Grips one strand of a synchronising belt on a gripper jaw's driver. Datum: the arm's centreline, the gripper's axis with the jaw shut, and the belt's lower edge.

- Belt: AT3, 20 mm wide, teeth toward the centreline, pitch line 17.2 mm from it. A flat anvil backs it at 17.7 mm.
- Driver: two posts at 23.5–29 and 35.5–41 mm radius, 16 mm high. Their faces stand 7 mm from the centreline at the bottom and lean back 15°. An M4 thread points up at 38.5 mm radius, 10.9 mm across. The driver's plate lies 0.8 mm below the belt's lower edge, and a screw head on it 0.6 mm below.
- A 34 mm pulley on the centreline comes to 58.8 mm radius, relative to the jaw, at full stroke.
- Belt pull: 1,180 N either way, if a jaw is blocked. Permitted tooth load: 40 N per cm of width a tooth.
- Fitted and released from above; 5 to 90 °C.
- 900 a year.

Teeth alone would need 1,180 / (40 × 2) = 15 pitches, or 45 mm, and the pulley doesn't leave that length. So the clamp also has to squeeze the belt.

It is a wedge, 27.5 mm long and 20 mm high, milled from 7075 flat bar. One M4 screw, tightened to only 0.9 N m, draws it down the 15° posts and presses the belt on the anvil with an estimated 1,500 N. Nine tooth gaps hold 9 × 80 = 720 N and friction about 600 N, so 1,320 N in all. That margin is small and needs a pull test.

A key 6.38 mm wide fits the 6.5 mm gap between the posts and passes the pull to them. On about 86 mm² that is 14 MPa.

The screw's hole is 5 mm, so the wedge can move sideways as it tightens. The outer end is hollowed to clear the pulley by 0.4 mm.

The wedge sticks even with the screw out: at a friction of 0.15 on the posts and 0.4 on the belt, lifting it takes 1,500 × (0.4 − tan 6.5°) = 430 N, too much for fingers. So an M4 thread runs right through the key, from top to bottom, at 32.25 mm radius and 3 mm across. It leaves 1.2 mm of wall toward each post. With the clamp's screw out, an M4 × 30 hexagon-head screw, threaded up to its head, is turned down through this thread; it pushes on the driver's plate and lifts the wedge, by at least 7 mm. A socket-head screw of that length won't do: it has only 20 mm of thread, and its shank jams before the wedge lifts.

The part in FreeCAD (millimetres):

```python
"""Belt clamp."""

import FreeCAD as App
import Part
from FreeCAD import Vector
from math import pi, radians, sin, tan

STROKE = 30
ROOM = 47  # the housing's floor under the belt; this and BELT_Z are heights in the gripper, and the clamp's own z = 0 lies at BELT_Z
LEAD = 0.3
HEAD_ROOM = {2.5: 5, 3: 6, 4: 8}  # ISO 4762 heads
BELT_PITCH, BELT_TEETH, BELT_W, BELT_BACK, BELT_LAND = 3, 210, 20, 0.6, 0.2
TOOTH_TIP, TOOTH_H, TOOTH_ANGLE = 1.5, 1.1, 25  # the AT3 tooth
TOOTH_ROOT = TOOTH_TIP + 2 * TOOTH_H * tan(radians(TOOTH_ANGLE))
PULLEY_TEETH, ROLLER_D = 36, 30
STRAND = PULLEY_TEETH * BELT_PITCH / (2 * pi)
BEND_R = ROLLER_D / 2 + BELT_BACK
ROLLER_R = (STRAND + BEND_R) / sin(radians(60))
STRAND_LENGTH = (BELT_TEETH * BELT_PITCH / 3 - pi * STRAND - pi * BEND_R / 3) / 2
PULLEY_X = ROLLER_R / 2 + STRAND_LENGTH
WHEEL_W = 21
WHEEL_LIFT = 0.5
WHEEL_Z = ROOM + WHEEL_LIFT
BELT_Z = WHEEL_Z + (WHEEL_W - BELT_W) / 2
DRIVER_IN = 23.5
DRIVER_OUT = 51
COMB_TEETH = 9
WHEEL_GAP = 0.4
COMB_FACE = STRAND - BELT_LAND
COMB_GROOVES = [(DRIVER_IN + DRIVER_OUT) / 2 + BELT_PITCH * (k - (COMB_TEETH - 1) / 2) for k in range(COMB_TEETH)]
WEDGE_ANGLE = 15
WEDGE_FOOT = 7
POST_GAP = (29, 35.5)
KEY_BACK, KEY_PLAY = -0.5, 0.12  # the clamp's key fits the gap between the posts, and passes the belt's pull to them
CLAMP_SCREW, CLAMP_HOLE, CLAMP_SUNK = (38.5, 10.9), 5, 6
RELEASE_THREAD = (sum(POST_GAP) / 2, 3)  # M4, through the key: a screw in it pushes on the driver's plate and lifts the wedge


def prism(points, direction):
    """The closed polygon through these points, extruded."""
    return Part.Face(Part.makePolygon(points + points[:1])).extrude(direction)


def ramp_at(z):
    """Where the wedge's slope lies across the arm at that height."""
    return WEDGE_FOOT - (z - BELT_Z) * tan(radians(WEDGE_ANGLE))


TOOTH_GAP = [(TOOTH_ROOT / 2, 0), (TOOTH_TIP / 2, -TOOTH_H), (-TOOTH_TIP / 2, -TOOTH_H), (-TOOTH_ROOT / 2, 0)]
KEY = (POST_GAP[0] + KEY_PLAY / 2, POST_GAP[1] - KEY_PLAY / 2)

outline = [Vector(DRIVER_IN, KEY_BACK, 0), Vector(DRIVER_OUT, KEY_BACK, 0), Vector(DRIVER_OUT, COMB_FACE, 0)]
for groove in reversed(COMB_GROOVES):
    outline += [Vector(groove + x, COMB_FACE + y, 0) for x, y in TOOTH_GAP]
outline.append(Vector(DRIVER_IN, COMB_FACE, 0))
clamp = prism(outline, Vector(0, 0, BELT_W))

# Its nose is hollowed for the pulley, which it nears when the jaw is out
clamp = clamp.cut(Part.makeCylinder(COMB_FACE + WHEEL_GAP, BELT_W + 2, Vector(PULLEY_X - STROKE, 0, -1)))

# The slope, on both sides of the key
for start, end in ((DRIVER_IN, KEY[0]), (KEY[1], DRIVER_OUT)):
    wedge = [
        Vector(start, KEY_BACK, 0),
        Vector(start, WEDGE_FOOT, 0),
        Vector(start, ramp_at(BELT_Z + BELT_W), BELT_W),
        Vector(start, KEY_BACK, BELT_W),
    ]
    clamp = clamp.cut(prism(wedge, Vector(end - start, 0, 0)))

# The clamp's screw, with its head sunk
x, y = CLAMP_SCREW
clamp = clamp.cut(Part.makeCylinder(CLAMP_HOLE / 2, BELT_W, Vector(x, y, 0)))
clamp = clamp.cut(Part.makeCylinder(HEAD_ROOM[4] / 2, CLAMP_SUNK, Vector(x, y, BELT_W - CLAMP_SUNK)))

# The release thread, with a lead-in
x, y = RELEASE_THREAD
clamp = clamp.cut(Part.makeCylinder(4 / 2, BELT_W, Vector(x, y, 0)))
clamp = clamp.cut(Part.makeCone(4 / 2, 4 / 2 + LEAD, LEAD, Vector(x, y, BELT_W - LEAD)))

result = clamp.removeSplitter()
Part.show(result)
```
